Ring that keeps grease in and dirt out where a guard tube slides along a cardan shaft's neck.
- Datum: the back wall of its groove in the guard, positive toward the open mouth.
- Groove: 103 mm across, 8 mm wide. The guard's bore is 99 mm behind it, and 100 mm in front as far as 11 mm.
- Neck: smooth steel, 95 mm. It slides 90 mm and doesn't turn against the ring.
- Near the neck's end a ridge of 97.4 mm rises at about 30 degrees. The ring must catch on it lightly at full stroke, so that the halves don't fall apart in handling, yet let it pass under a hard pull.
- It meets grease inside, and mud and salt spray outside.
- 50,000 a year.

Wiping and catching need different stiffness, so I split them between two features of one nitrile ring. The wiper is a lip about 1 mm thick. It leans toward the mouth, to scrape the neck as it slides in, and its free bore of 94.4 mm gives 0.3 mm of squeeze a side.

The heel at the back is solid rubber with a bore of 96.4 mm. It stands 0.7 mm clear of the neck, so it adds no drag, but overlaps the ridge by 0.5 mm a side. That is enough to catch, and little enough for the rubber to give way.

The rim is 103.4 mm, 0.2 mm tight a side in the groove, with rounded corners. The ring is compression moulded, parted on the rim and at the heel, so no flash line falls on the lip's edge.

CAD program (CadQuery, mm):

```python
"""Sleeve seal. Drawn free. A thin lip leans toward the mouth and wipes the neck; the heel behind it stands clear, and is the catch."""

import cadquery as cq

NECK_D = 95
LIP_D = 100
SEAL_D = 103
SEAL_W = 8
SEAL_SQUEEZE = 0.3
HEEL_D = 96.4

lip, heel, back, out = NECK_D / 2 - SEAL_SQUEEZE, HEEL_D / 2, LIP_D / 2 - 0.3, SEAL_D / 2 + 0.2
radius = 0.5

result = (
    cq.Workplane("XZ")
    .moveTo(heel, 0.2)
    .lineTo(out - radius, 0.2)
    .tangentArcPoint((radius, radius))
    .lineTo(out, SEAL_W - 0.2 - radius)
    .tangentArcPoint((-radius, radius))
    .lineTo(back + 0.8, SEAL_W - 0.2)
    .lineTo(back + 0.5, 5.5)
    .lineTo(back - 0.1, 5.5)
    .lineTo(lip + 0.8, SEAL_W + 1.5)
    .lineTo(lip, SEAL_W + 1.5)
    .lineTo(lip, SEAL_W + 0.8)
    .lineTo(back - 0.7, 4)
    .lineTo(heel, 2)
    .close()
    .revolve(360, (0, 0, 0), (0, 1, 0))
)
```
